- Purpose: show from outside how far an air damper inside a fan's hood is open.
- It sits on the end of the damper's spindle and turns with it through 90°.
- Spindle: 12 diameter, its end face 0.5 proud of the hood's side, which is painted a pale grey-beige, with an M5 thread 12 deep on the axis.
- Screw: M5 × 12 socket head, 8.5 across the head.
- Room: the hood's top edge is 46 above the axis.
- It must be readable by someone standing on the floor, with their eyes about a metre below it, in a dusty hall with fan vibration.
- 60 a year.

A mark that is cut through cannot wear off or fill with paint, so the dial is a 2 mm steel disc with two slots, laser-cut in one pass, zinc plated and passivated black. The hood's paint shows through them. It is about as light as bright zinc, on which the marks could hardly be read from the floor; on the black disc they show pale. Black paint would show them as well, but it creeps under the screw's head and loosens the clamping.

The disc is 56 across, large enough to read from below and still 18 inside the hood's top edge. The slots are 14 × 4, opposite each other, and are set in line with the vane at assembly. They start 9.8 from the axis, clear of the screw's head and the spindle's end, and stop 4.2 short of the rim.

A 5.5 hole takes the M5 screw, which leaves 10 mm of thread in the spindle. The disc turns by clamping friction alone. That is enough for a pointer, but the screw needs thread locker, and the marks must be set again after removal.

The part in build123d (millimetres):

```python
"""Damper dial, zinc plated and passivated black, so that the hood's pale paint shows in its slots."""

from build123d import *

CLEARANCE = {4: 4.5, 5: 5.5, 6: 6.6, 8: 9, 10: 11, 12: 13.5, 16: 17.5, 20: 22}
HOOD_THICK = 2
DIAL_D = 56
DIAL_MARK = (14, 4)


def ring_section(outside, inside):
    with BuildSketch() as section:
        Circle(outside / 2)
        Circle(inside / 2, mode=Mode.SUBTRACT)
    return section.sketch


with BuildPart() as dial:
    with BuildSketch():
        add(ring_section(DIAL_D, CLEARANCE[5]))
        with GridLocations(0.6 * DIAL_D, 1, 2, 1):
            SlotOverall(*DIAL_MARK, mode=Mode.SUBTRACT)  # in line with the vane
    extrude(amount=HOOD_THICK)

result = dial.part
```
